In a wafer stepper a slider travels along a ceramic beam, guided on each flank by a 10 µm air film. We need the side piece that forms this bearing and joins the slider's sole to its saddle.

Sizes in mm: x from the beam's flank outward, y from the slider's middle, z from the sole's top. The flank covers z 10 to 60. The saddle's underside is at z 90. Sole and saddle are 260 long and end at x 40. M6 screws run from saddle to sole at x 20, y ±110. The film is set with a shim as they are tightened.

Air at 4.5 bar leaves the sole by 3 mm holes at x 10, y ±94. It enters the film through four jewel restrictors, 2 across and 2 long.

The film takes up to 340 N sideways when the stage accelerates, so every gram counts. The air is clean and dry. 240 a year.

This piece is a bearing, a spacer and an air duct in one. I mill it from 7075-T6 plate, 40 x 260 x 90 mm, hard-anodise it for wear should the air fail, and lap the face toward the beam.

Under the beam's flank lie 260 × 50 = 13,000 mm² of that face. The 340 N therefore ask for a mean film pressure of only 0.026 MPa, against a supply of 0.45 MPa.

Two 5 mm bores rise from the underside over the sole's 3 mm holes. They are wider so that the passage stays open when the cheek is shifted against its shim; the 6.6 mm screw holes allow 0.3 mm. From each bore two 2 mm holes lead to the face, at z 20 and 50, 10 mm inside the flank's edges. The restrictors sit in them.

Five upright 24 mm holes take out 0.57 kg and leave about 2 kg. They keep 8 mm of metal behind the bearing face.

The part in CadQuery (millimetres):

```python
"""Slider cheek. Here x starts at the beam's middle, 60 mm inside its flank; y and z are as in the brief."""

import cadquery as cq

CLEAR = {4: 4.5, 6: 6.6, 8: 9, 12: 13.5}


def grid(us, vs):
    return [(u, v) for u in us for v in vs]


def corners(u, v):
    return grid((-u, u), (-v, v))


AIR_GAP = 0.01  # of the air bearing; the cheek is screwed down against a shim of this thickness
BEAM_SIZE = (120, 660, 50)
SLIDER = (200, 260)
CHEEK_HEIGHT = 90
SLIDER_BOLTS = corners(80, 110)
JET = 2
CHEEK_RISERS = corners(70, 94)
CHEEK_ORIFICES = (20, 50)
CHEEK_JETS = grid((-CHEEK_RISERS[-1][1], CHEEK_RISERS[-1][1]), CHEEK_ORIFICES)


def drill(diameter, depth, at, plane="XY"):
    return cq.Workplane(plane).pushPoints(at).circle(diameter / 2).extrude(depth)


inner = BEAM_SIZE[0] / 2 + AIR_GAP

result = (
    cq.Workplane("XY", origin=(inner, 0, 0))
    .box(SLIDER[0] / 2 - inner, SLIDER[1], CHEEK_HEIGHT, centered=(False, True, False))
    .cut(drill(CLEAR[6], CHEEK_HEIGHT, SLIDER_BOLTS[2:]))
    .cut(drill(24, CHEEK_HEIGHT, grid([SLIDER_BOLTS[2][0]], range(-70, 71, 35))))
    .cut(drill(5, CHEEK_ORIFICES[1] + 4, CHEEK_RISERS[2:]))
    .cut(drill(JET, CHEEK_RISERS[2][0], CHEEK_JETS, "YZ"))
)
```
